This is the top surface of a drone's left front wing, from the fuselage's flank out to a tip cap at x = 1,645 mm. Measure x from the aircraft's centre line and y aft from its nose, in the wing's chord plane. Leading edge, trailing edge and crown height are 161, 619 and 49 mm at x = 300; 90, 338 and 24 at x = 700; 8, 226 and 22 at x = 1,042. Inner tubes carry the bending but slide in the ribs. This skin and the lower one are bonded to ribs and webs and carry the twist, about 20 N·m from the boom in hover, and the skin sees about 1.1 kPa of air load. Lock screws are reached from above at x = 252, y = 310 and 403. At x = 1,046 a boom sits on top, with 8 mm fittings at y = 99 and 193 and a 50 × 24 mm plug at y = 145. An elevator hinges on the line from (492, 365) to (934, 215). It works in rain; 60 a year.

The tubes inside take the bending but slide in the ribs, so this skin and the lower one take the twist. In hover the boom lifts with about 270 N, 75 mm behind the tube, which makes 20 N·m. Just inboard of the boom the skins enclose about 4,800 mm², so the shear is 20,000 / (2 × 4,800 × 1.2) = 1.7 MPa, which polycarbonate bears easily. Between ribs and webs the skin has to hold its shape under 1.1 kPa and stay light. I form it from polycarbonate sheet over a tool, rout it and paint it. At 1.2 mm, about 0.35 m² of skin weighs half a kilogram.

The skin ends at the leading and trailing edges, so the wing opens there and the sheet lifts off its tool. The flare toward the fuselage is formed in the same piece and saves a separate fairing.

Everything else is routed. Two 22 mm square openings let a key reach the lock screws. Two 9 mm holes clear the boom's fittings, and a 56 × 28 mm slot clears its plug. The plug leans 8° to the wing, so the gap is about 0.6 mm at its closest, on the outboard side, and 3 mm at its widest. Along the elevator the edge stops 10 mm ahead of the hinge line. It forms a lip there, and the elevator's own skin can dip under it.

CAD program (CadQuery, mm):

```python
"""Left front upper skin."""

import math
import cadquery as cq

WING_WALL = 1.2
SEAM = 1.2  # gap where a skin ends against another
DRAFT = math.tan(math.radians(1.5))
RIM = 0.09  # half the glue line between two skins
WAIST = 500  # height of the widest line: hull below, hatch and deck above
FULL = 2.7  # how square the section is below the waist
BODY_ROWS = [(30, 87, 28, 91), (60, 106, 46, 106), (100, 126, 69, 123), (150, 143, 92, 139), (300, 171, 143, 169), (500, 189, 182, 189), (750, 199, 202, 198), (1000, 201, 201, 198),
             (1300, 196, 185, 190), (1600, 179, 156, 169), (1900, 152, 125, 143), (2200, 129, 104, 122), (2400, 115, 95, 111), (2600, 98, 87, 100)]
THICKEST = 0.35  # of the chord
TRAILING = 1.1  # half the thickness of a trailing edge
FRONT_ROWS = ((100, 128, 985, 146), (200, 153, 820, 112), (300, 161, 619, 79), (400, 153, 464, 54), (520, 133, 396, 43), (700, 90, 338, 39), (1042, 8, 226, 35), (1400, -77, 108, 30), (1710, -151, 8, 26))
FRONT_ABOVE, FRONT_HEIGHT, FRONT_INCIDENCE, FRONT_DIHEDRAL = 0.62, 490, 4.75, -3.5
TIP_AT = 1645
BOOM_X, BOOM_Z, BOOM_ROLL = 1042, 500, 3  # the booms lean their tops inward, and the rotors with them
FRONT_SCREWS = (95, 188)  # y of the M5 screws that hold a boom
BUSH_D = 8
BOOM_PLUG_Y, BOOM_PLUG, BOOM_PLUG_Z = 141, (24, 50), (411, 438, 449)  # the connector between front wing and boom: its foot, mating face and shoulder
JOINER_LOCK = 255
JOINER_TUBES = ((312, 442), (405, 442))  # y and z
LOCK_RECESS = 20
ELEVATOR_INNER, ELEVATOR_OUTER, ELEVATOR_END_GAP = (492, 365), (934, 215), 3.5
LIP = 10
REACH = 150  # of the router, above and below the chord plane


def along(rows, at):
    """The columns of rows at a value of the first, on curves that never overshoot."""
    k = min(max(sum(r[0] <= at for r in rows) - 1, 0), len(rows) - 2)
    step = rows[k + 1][0] - rows[k][0]
    t = (at - rows[k][0]) / step

    def slope(j, i):
        spans = [(rows[m + 1][0] - rows[m][0], rows[m + 1][i] - rows[m][i]) for m in (max(j - 1, 0), min(j, len(rows) - 2))]
        (h0, p), (h1, q) = [(h, rise / h) for h, rise in spans]
        return 3 * (h0 + h1) / ((h0 + 2 * h1) / p + (2 * h0 + h1) / q) if p * q > 0 else 0

    return [(1 + 2 * t) * (1 - t) ** 2 * rows[k][i] + t * (1 - t) ** 2 * step * slope(k, i) + t * t * (3 - 2 * t) * rows[k + 1][i] + t * t * (t - 1) * step * slope(k + 1, i) for i in range(1, len(rows[0]))]


def aerofoil(u, high):
    """Height over the chord plane at u of the chord."""
    if u < THICKEST:
        return high * math.sqrt(1 - (1 - max(u, 0) / THICKEST) ** 2)
    s = (u - THICKEST) / (1 - THICKEST)
    return TRAILING + (high - TRAILING) * (1 - 1.5 * s * s + 0.5 * s ** 3)


def wing_z(x, y, inset=0):
    """z of the upper surface in the wing's frame, moved in by inset."""
    def high(x, y):
        le, te, thick = along(FRONT_ROWS, x)
        return aerofoil((y - le) / (te - le), thick * FRONT_ABOVE)

    if not inset:
        return high(x, y)
    downhill = complex(high(x - 0.05, y) - high(x + 0.05, y), high(x, y - 0.05) - high(x, y + 0.05))
    rim = [(inset * math.sin(a) * downhill / (abs(downhill) or 1), inset * math.cos(a)) for a in steps(0, 1.5, 10)]
    return min(high(x + way.real, y + way.imag) - drop for way, drop in rim)


def in_body(point, margin):
    """Whether a point lies in the hull, which goes straight up from the waist."""
    x, y, z = point
    half, _, below = along(BODY_ROWS, y)
    rise = max(WAIST - z, 0)
    return (abs(x) / (half - DRAFT * rise + margin)) ** FULL + (rise / (below + margin)) ** FULL < 1


def crossing(is_past, low, high):
    """Where is_past turns true between low and high."""
    for _ in range(24):
        low, high = (low, (low + high) / 2) if is_past((low + high) / 2) else ((low + high) / 2, high)
    return high


def steps(first, last, count):
    return [first + (last - first) * k / count for k in range(count + 1)]


def stations(rows, count):
    """Places for a loft's sections, closer where the rows change fast."""
    fine = [(at, *(1.5 * size for size in along(rows, at))) for at in steps(rows[0][0], rows[-1][0], 1200)]
    run = [0]
    for a, b in zip(fine, fine[1:]):
        run.append(run[-1] + math.dist(a, b))
    spots = [(min(sum(r <= s for r in run), len(run) - 1), s) for s in steps(0, run[-1], count)]
    return [fine[k][0] - (fine[k][0] - fine[k - 1][0]) * (run[k] - s) / (run[k] - run[k - 1]) for k, s in spots]


# The frame of the left wing: x along the span, y aft, z off the chord plane
WING_PLACE = cq.Location((0, 0, FRONT_HEIGHT), (1, 0, 0), -FRONT_INCIDENCE) * cq.Location((0, 0, 0), (0, 1, 0), -FRONT_DIHEDRAL)
BOOM_PLACE = cq.Location((BOOM_X, 0, BOOM_Z), (0, 1, 0), -BOOM_ROLL) * cq.Location((0, 0, -BOOM_Z))


def spot(place, *point):
    return (place * cq.Location(point)).toTuple()[0]


def wing_run(x, inset=0):
    """Points (y, z) of the wing's surface at x, from the leading to the trailing edge."""
    (le, te, _), before, after = (along(FRONT_ROWS, x + dx) for dx in (0, -0.5, 0.5))
    last = crossing(lambda y: wing_z(x, y, inset) < RIM, (le + te) / 2, te) if inset else te + 2  # the trailing edge is trimmed afterwards
    first = le + inset * math.hypot(1, after[0] - before[0])
    ys = [first + (1 - math.cos(s * math.pi / 2)) * (last - first) for s in steps(0, 1, 14)]
    return [(first, RIM), *((y, wing_z(x, y, inset)) for y in ys[1:-1]), (last, RIM if inset else wing_z(x, last))]


def wing_section(x):
    """The outline of the skin at x."""
    outside, inside = wing_run(x), wing_run(x, WING_WALL)[::-1]
    return (
        cq.Workplane("YZ", origin=(x, 0, 0))
        .spline(outside, parameters=list(range(len(outside))))
        .lineTo(outside[-1][0], RIM)
        .lineTo(*inside[0])
        .spline(inside, parameters=list(range(len(inside))))
        .close()
        .val()
    )


def joiner_point(x, tube, up=0):
    """A point on a joiner's axis, or above it, in the wing's frame."""
    y, z = tube
    return spot(WING_PLACE.inverse, x, y, z + up)


def boom_point(y, z):
    """A point of the boom's middle plane, in the wing's frame."""
    return spot(WING_PLACE.inverse * BOOM_PLACE, 0, y, z)


def over_wing(point):
    """How far a point lies above the wing's surface."""
    x, y, z = point
    return z - wing_z(x, y)


def wing_level(y):
    """z of the wing's surface in the boom's frame."""
    return crossing(lambda z: over_wing(boom_point(y, z)) > 0, 300, 600)


def hinge_y(x, aft):
    """y at x of a line that runs so far aft of the hinge line."""
    (x0, y0), (x1, y1) = ELEVATOR_INNER, ELEVATOR_OUTER
    return y0 + ((x - x0) * (y1 - y0) + aft * math.dist(ELEVATOR_INNER, ELEVATOR_OUTER)) / (x1 - x0)


def root_run():
    """In plan, the line along which the skin ends against the fuselage."""
    first = FRONT_ROWS[0][0]

    def at(u):
        def plan(x):
            le, te, _ = along(FRONT_ROWS, x)
            return x, le + u * (te - le)

        def buried(x):
            points = [spot(WING_PLACE, *plan(x), wing_z(*plan(x), inset) if u else 0) for inset in (0, WING_WALL)]
            return any(in_body(p, SEAM) for p in points)  # the hatch lifts out between the wings

        return plan(crossing(lambda x: not buried(x), first, first + 200))

    run = [at(u) for u in (0.015, 0.06, 0.13, 0.22, 0.33, 0.45, 0.58, 0.72, 0.86, 1)]
    (x0, y0), (x1, y1) = run[0], at(0)
    return [(max(x0, x1), min(y0, y1) - 14), *run]


def trailing_run(first, last):
    return [(x, along(FRONT_ROWS, x)[1]) for x in steps(first, last, max(round(abs(last - first) / 22), 3))]


# The whole upper skin of the wing, before it is trimmed
shell = cq.Workplane(obj=cq.Solid.makeLoft([wing_section(x) for x in stations(FRONT_ROWS, 48)]))

# over the lock screws
locks = []
for tube in JOINER_TUBES:
    up = crossing(lambda up: over_wing(joiner_point(JOINER_LOCK, tube, up)) > 0, 0, 120)
    locks.append(joiner_point(JOINER_LOCK, tube, up)[:2])
recesses = (
    cq.Workplane("XY", origin=(0, 0, -REACH))
    .pushPoints(locks)
    .rect(LOCK_RECESS + 2, LOCK_RECESS + 2)
    .extrude(2 * REACH)
    .edges("|Z")
    .fillet(4)
)

# at the boom
screws = (
    cq.Workplane("XY", origin=(0, 0, -REACH))
    .pushPoints([boom_point(y, wing_level(y))[:2] for y in FRONT_SCREWS])
    .circle((BUSH_D + 1) / 2)
    .extrude(2 * REACH)
)
plug = (
    cq.Workplane("XY", origin=(0, 0, -REACH))
    .pushPoints([boom_point(BOOM_PLUG_Y, BOOM_PLUG_Z[1])[:2]])
    .slot2D(BOOM_PLUG[1] + 6, BOOM_PLUG[0] + 4, 90)
    .extrude(2 * REACH)
)

# What the router leaves of the skin, seen from above
tip = TIP_AT + 5
ahead = min(row[1] for row in FRONT_ROWS) - 20
x0, x1 = ELEVATOR_INNER[0] - ELEVATOR_END_GAP, ELEVATOR_OUTER[0] + ELEVATOR_END_GAP
root = root_run()
inner_edge, outer_edge = trailing_run(root[-1][0], x0), trailing_run(x1, tip)
plan = (
    cq.Workplane("XY", origin=(0, 0, -REACH))
    .spline(root, parameters=list(range(len(root))))
    .spline(inner_edge, parameters=list(range(len(inner_edge))))
    .lineTo(x0, hinge_y(x0, -LIP))
    .lineTo(x1, hinge_y(x1, -LIP))
    .lineTo(*outer_edge[0])
    .spline(outer_edge, parameters=list(range(len(outer_edge))))
    .lineTo(tip, ahead)
    .lineTo(root[0][0], ahead)
    .close()
    .extrude(2 * REACH)
    .cut(recesses)
    .cut(screws)
    .cut(plug)
)

result = (
    shell
    .intersect(plan)
    .intersect(cq.Workplane("XY").box(TIP_AT, 8000, 8000, centered=(False, True, True)))
)
```
